One side plate of a hose reel's housing carries the reel's drive. From the reel's axis, the steel base lies 121 mm below and steel end plates 120 mm before and behind. The drive has a 100 mm body and a 130 mm flange with eight M4 screws on a 116 mm circle, the first at 22.5°; its leads rise from below, 26 mm wide, out to 78 mm radius. Covers, the drive's 164 mm across, are fixed by M4 at (±102, −19) and (±30, 92), and the hose's turns should be visible at (0, 92). The reel is 224 mm across and turns 22 mm behind the plate. Hose pull brings 405 N and 54 N·m of tilt. It is washed daily. 150 a year.

The drive alone supports the reel, so its plate must be stiff and flat. I laser-cut it from 4 mm S235, 240 mm long and 228 mm high, weld it to base and end plates, and paint it.

A 100.4 mm hole centres the drive's body. The tilt puts 2 × 54 / (8 × 0.058) = 233 N on the worst screw, which an M4 thread cut in 4 mm of steel holds easily. The covers use M4 threads too, so no loose nuts are needed inside.

A 26 mm notch runs from the hole down to 78 mm radius for the leads. It passes between two drive screws and leaves 7 mm of metal to each hole. A 32 × 6 mm slot at the top shows the hose; three curved slots, also 6 mm wide, lie at 87 mm radius.

The lower corners stay closed. Windows there would save under 80 g, but fingers would fit through them and could be drawn in under the reel's rim, which runs 121 − 112 = 9 mm above the base. The slots are narrow for the same reason: the reel turns 22 mm behind them, and ISO 13857 asks for 80 mm behind a slot 10 mm wide and 120 mm behind one of 13 mm. At 6 mm wide, 10 mm is enough.

CAD program (build123d, mm):

```python
"""Cheek. It is drawn in x and y, with y up; the reel's axis is at (0, REEL_Z), 127 above the origin, and the base's top at y = BASE_T."""

import math
from build123d import *

BOOM_X = 120
BASE_T = 6
CHEEK_T = 4
CHEEK_TOP = 234
SLOT_W = 6  # keeps fingers off the reel, which turns 22 behind the plate
SHELL_SCREWS, COVER_SCREWS, SIGHT_SLOT = [(-102, 108), (102, 108)], [(-30, 219), (30, 219)], (32, SLOT_W, 2, (0, 219))
REEL_Z = 127
WINCH_D = 100
WINCH_CIRCLE = 116
WINCH_SCREWS = 8
LEAD_NOTCH = (26, 78)
COVER_D = 164


def polar(r, angle, at=(0, 0)):
    return at[0] + r * math.cos(math.radians(angle)), at[1] + r * math.sin(math.radians(angle))


def bolt_circle(d, count, start=0, at=(0, 0)):
    return [polar(d / 2, start + 360 * k / count, at) for k in range(count)]


def facing_up(edges):
    face = Face(Wire(edges))
    return face if face.normal_at().Z > 0 else -face


def figure(points):
    """A face through corners (u, v), or (u, v, size): a radius, or a chamfer if it is negative."""
    edges, ends = [], []
    for before, corner, after in zip([points[-1], *points], points, [*points[1:], points[0]]):
        p, size = Vector(*corner[:2]), corner[2] if len(corner) > 2 else 0
        back, on = (Vector(*before[:2]) - p).normalized(), (Vector(*after[:2]) - p).normalized()
        half = math.radians(back.get_angle(on)) / 2
        run = size / math.tan(half) if size > 0 else -size
        ends.append((p + back * run, p + on * run))
        if size > 0:
            edges.append(Edge.make_three_point_arc(ends[-1][0], p + (back + on).normalized() * (size / math.sin(half) - size), ends[-1][1]))
        elif size < 0:
            edges.append(Edge.make_line(*ends[-1]))
    return facing_up(edges + [Edge.make_line(a[1], b[0]) for a, b in zip(ends, ends[1:] + ends[:1]) if (a[1] - b[0]).length > 1e-6])


def panel(u0, u1, v0, v1, r=0):
    return figure([(u0, v0, r), (u1, v0, r), (u1, v1, r), (u0, v1, r)])


def centred(length, width, r=0, at=(0, 0)):
    return panel(at[0] - length / 2, at[0] + length / 2, at[1] - width / 2, at[1] + width / 2, r)


def disc(d, at=(0, 0)):
    return Face(Wire.make_circle(d / 2, Plane((*at, 0))))


def arc_slot(radius, start, end, width, at=(0, 0)):
    middle, arcs = (start + end) / 2, []
    for r in (radius - width / 2, radius + width / 2):
        arcs.append(Edge.make_three_point_arc(polar(r, start, at), polar(r, middle, at), polar(r, end, at)))
    for angle, way in ((start, -90), (end, 90)):
        tip = polar(width / 2, angle + math.copysign(1, end - start) * way, polar(radius, angle, at))
        arcs.append(Edge.make_three_point_arc(polar(radius - width / 2, angle, at), tip, polar(radius + width / 2, angle, at)))
    return facing_up(arcs)


def grow(face, start, end, plane=Plane.XY, mode=Mode.ADD):
    """Extrudes a face, or several, between two heights over a plane."""
    extrude([plane.offset(start) * f for f in (face if isinstance(face, list) else [face])], end - start, dir=plane.z_dir, mode=mode)


def cut(faces, plane=Plane.XY, start=-2000, end=2000):
    grow(faces, start, end, plane, Mode.SUBTRACT)


def pierce(d, spots=((0, 0),), plane=Plane.XY, start=-2000, end=2000):
    cut([disc(d, spot) for spot in spots], plane, start, end)


WINCH_BOLTS = bolt_circle(WINCH_CIRCLE, WINCH_SCREWS, 22.5, (0, REEL_Z))


def cheek(front):
    grow(figure([(BOOM_X, BASE_T), (BOOM_X, CHEEK_TOP, 4), (-BOOM_X, CHEEK_TOP, 4), *front]), 0, CHEEK_T)
    pierce(WINCH_D + 0.4, [(0, REEL_Z)])
    cut([arc_slot(COVER_D / 2 + 5, start, end, SLOT_W, (0, REEL_Z)) for start, end in ((208, 248), (258, 282), (292, 332))])
    pierce(4, WINCH_BOLTS + SHELL_SCREWS + COVER_SCREWS)
    cut(centred(*SIGHT_SLOT))


with BuildPart() as plate:
    cheek([(-BOOM_X, BASE_T)])
    cut(panel(-LEAD_NOTCH[0] / 2, LEAD_NOTCH[0] / 2, REEL_Z - LEAD_NOTCH[1], REEL_Z, 4))

result = plate.part
```
